This cover closes the right rear flank of a floor-cleaning robot and takes knocks from trolleys. From the floor midway between the wheels (x right, y forward), its skin flares from x 228 at z 500 to 241 at z 80. It meets a front cover at y −11, a rear panel at x 147 (at x 128 below z 142), a skirt at z 90 and, along a line rising from z 504 to about 521 at the rear, a lid as far back as y −198 and a fixed strip behind it. Steel tabs with their outer face at x 218 take 3.9 mm screws from inside at y −40 and −150, z 353; a block behind the rear corner takes a countersunk M3 at x 138, z 130. A sensor pod is held from inside by 2.9 mm screws at (y, z) (−141, 440) and (−158, 411), with its lead at (−174, 420). 1,500 a year.

A doubly curved skin with screw bosses on its inside is a job for moulding, and ABS takes knocks well. The wall is 3 mm on the flank and thickens smoothly to about 3.8 mm round the rear corner, which cools last and sets the moulding time. The edges stop 0.4 mm short of each vertical joint line, so two neighbours leave an even 0.8 mm seam.

All the inside screws point along x, so the bosses do too, and they come out of the mould with the pull. Two bosses of 8 mm run in to the tabs at x 218, with 3.25 mm cores in which the screws cut their own thread. The cores reach to 2.5 mm under the outer skin. That leaves no solid lump behind the visible face, but at its foot each boss still has a wall of about 2.7 mm. Only up to some 60% of the skin, or 1.8 mm, do sink marks stay away, so a faint ring can show. The mould's outer face needs a fine texture to hide it.

The pod's screws pass through two shorter bosses that end at x 224, with 3.3 mm holes, and its lead has an 8 mm hole. The corner screw faces the rear, across the pull, so its countersunk hole is drilled afterwards. That costs one jig and saves a slide in the mould.

The part in CadQuery (millimetres):

```python
"""Right shell."""

import math
import cadquery as cq

RIM_PLAN = [(0, -267), (79, -264), (150, -262), (193, -242), (219, -202), (228, -146), (228, -61), (227, 40), (221, 137), (212, 211), (184, 258), (136, 282), (69, 289), (0, 290)]
FOOT_PLAN = [(0, -267), (76, -264), (158, -261), (209, -243), (236, -204), (241, -147), (241, -60), (239, 40), (232, 137), (222, 211), (192, 259), (141, 281), (71, 289), (0, 290)]
PLAN_HALF, PLAN_MIDDLE = (228, 278), 12
RIM_Z, RIM_FALL = 500, 0.07  # the rim's height at y = 0, and its fall toward the front
FOOT_Z, SHELL_BOTTOM = 80, 91
FACET = (9, 14)  # inset and height of the bevel above the rim
BROW = 8
WALL, THIN, SEAM = 3, 2.5, 0.8
LOW_SEAM = 4  # height of the lid's seam above the rim
SHELL_SPLIT = -11
PANEL_HALF, PANEL_FOOT_HALF, PANEL_STEP = 147, 128, 142
POD_SCREWS, POD_WIRE, POD_SEAT = [(-141, 440), (-158, 411)], (-174, 420), 224
CORNER_SCREW = (138, 130)
BASE_Z = 120
BASE_T = 4
BASE_TOP = BASE_Z + BASE_T
BLOCK = 12
TAB_Z = 353
SIDE_TAB = 218
SIDE_SCREWS = (-150, -40)
UP = cq.Vector(0, 0, 1)
AHEAD = cq.Vector(0, 1, 0)


def symmetric(half):
    """An outline from its right half."""
    return [*half, *[(-p[0], *p[1:]) for p in reversed(half) if p[0]]]


def rim_z(y):
    return RIM_Z - RIM_FALL * y


def ring(plan, inset, height, brow=0):
    """A closed section: the plan drawn in by inset, at the height that a function of y gives.

    The plan's points are the control points of a uniform cubic B-spline."""
    poles = []
    for x, y in symmetric(plan):
        y -= (y - PLAN_MIDDLE) / PLAN_HALF[1] * (inset + brow * (y > PLAN_MIDDLE))
        poles.append(cq.Vector(x * (1 - inset / PLAN_HALF[0]), y, height(y)))
    before, after = poles[-1:] + poles[:-1], poles[1:] + poles[:1]
    points = [(a + p * 4 + b) * (1 / 6) for a, p, b in zip(before, poles, after)]
    points.append(points[0])
    tangent = (after[0] - before[0]) * 0.5
    edge = cq.Edge.makeSpline(points, tangents=[tangent, tangent], parameters=list(range(len(points))), scale=False)
    return cq.Wire.assembleEdges([edge])


def sewn(*lofts):
    """One solid from lofts that meet at creases."""
    sides = [face for sections in lofts for face in cq.Solid.makeLoft(sections).Faces() if face.geomType() != "PLANE"]
    caps = [cq.Face.makeFromWires(lofts[0][0]), cq.Face.makeFromWires(lofts[-1][-1])]
    return cq.Solid.makeSolid(cq.Shell.makeShell([*sides, *caps]))


def inward(rows, depth):
    """Rows of (inset, height) moved into the skin by depth."""
    normals = [cq.Vector(b[1] - a[1], a[0] - b[0]).normalized() for a, b in zip(rows, rows[1:])]
    mitres = [(m + n) * (1 / (1 + m.dot(n))) for m, n in zip(normals[:1] + normals, normals + normals[-1:])]
    return [(d + m.x * depth, h + m.y * depth) for (d, h), m in zip(rows, mitres)]


def hull(depth=0):
    """The flared wall and the bevel above it, that far under the surface."""
    _, corner, top = inward([(0, -10), (0, 0), (FACET[0] * 1.3, FACET[1] * 1.3)], depth)
    wall = []
    for s in (0, 0.25, 0.5, 0.75, 1):
        plan = [tuple(f + (r - f) * s ** 3 for f, r in zip(foot, rim)) for foot, rim in zip(FOOT_PLAN, RIM_PLAN)]
        wall.append(ring(plan, depth, lambda y: FOOT_Z - depth + (rim_z(y) + corner[1] - FOOT_Z + depth) * s))
    return sewn(wall, [wall[-1], ring(RIM_PLAN, top[0], lambda y: rim_z(y) + top[1], BROW * 1.3)])


def on_surface(solid, point, way):
    """Where a ray first meets a solid, and the outward normal there."""
    inside = cq.Edge.makeLine(point, point + way * 700).intersect(solid)
    spot = min((v.Center() for v in inside.Vertices()), key=lambda p: (p - point).Length)
    normal = solid.facesIntersectedByLine(point, way)[0].normalAt(spot)
    return spot, normal * math.copysign(1, -normal.dot(way))


def peg(y, z, d, start, end, draft):
    """A round boss from start to end along x; with draft it narrows on the way."""
    height = end - start
    tip = d / 2 - height * math.tan(math.radians(draft))
    return cq.Workplane(obj=cq.Solid.makeCone(d / 2, tip, height, cq.Vector(start, y, z), cq.Vector(1, 0, 0)))


def countersink(spot, normal):
    """For an ISO 10642 M3 screw, whose head lies 0.3 under the surface."""
    out = cq.Vector(normal.x, normal.y, 0).normalized()
    return (
        cq.Workplane(cq.Plane(origin=spot, xDir=UP, normal=UP.cross(out)))
        .polyline([(0, -6), (1.7, -6), (1.7, -1.96), (4.66, 1), (0, 1)])
        .close()
        .revolve(360, (0, 0), (0, 1))
    )


def make_right_shell():
    screws = [(y, TAB_Z) for y in SIDE_SCREWS]
    skin, core = hull(), hull(WALL / 2)

    # The wall between skirt and lid
    x0, x1 = PANEL_FOOT_HALF + SEAM / 2, 260
    y0, y1 = -300, SHELL_SPLIT - SEAM / 2
    seam = LOW_SEAM - SEAM / 2
    side = (
        cq.Workplane("YZ", origin=(x0, 0, 0))
        .polyline([(y0, SHELL_BOTTOM), (y1, SHELL_BOTTOM), (y1, rim_z(y1) + seam), (y0, rim_z(y0) + seam)])
        .close()
        .extrude(x1 - x0)
        .intersect(cq.Workplane(obj=skin))
        .cut(cq.Workplane(obj=hull(WALL)))
    )

    # The step beside the rear panel
    step = PANEL_STEP - SEAM / 2
    side = side.cut(
        cq.Workplane("XY", origin=(0, -300, step)).box(PANEL_HALF + SEAM / 2, 100, 600 - step, centered=False)
    )

    # Screw bosses
    bosses = [peg(y, z, 8, SIDE_TAB, 250, -0.7) for y, z in screws]
    bosses += [peg(y, z, 7, POD_SEAT, 250, -0.7) for y, z in POD_SCREWS]
    for boss in bosses:
        side = side.union(boss.intersect(cq.Workplane(obj=core)))

    for y, z in screws:
        spot, _ = on_surface(skin, cq.Vector(700, y, z), cq.Vector(-1, 0, 0))
        side = side.cut(peg(y, z, 3.25, SIDE_TAB, spot.x - THIN, 0.6))
    side = side.cut(
        cq.Workplane("YZ", origin=(POD_SEAT, 0, 0)).pushPoints(POD_SCREWS).circle(3.3 / 2).extrude(250 - POD_SEAT)
    )
    side = side.cut(
        cq.Workplane("YZ", origin=(POD_SEAT - 10, 0, 0)).pushPoints([POD_WIRE]).circle(8 / 2).extrude(260 - POD_SEAT)
    )

    # The countersunk screw in the rear tab
    low = BASE_TOP + BLOCK / 2
    return side.cut(countersink(*on_surface(skin, cq.Vector(CORNER_SCREW[0], -300, low), AHEAD)))


result = make_right_shell()
```
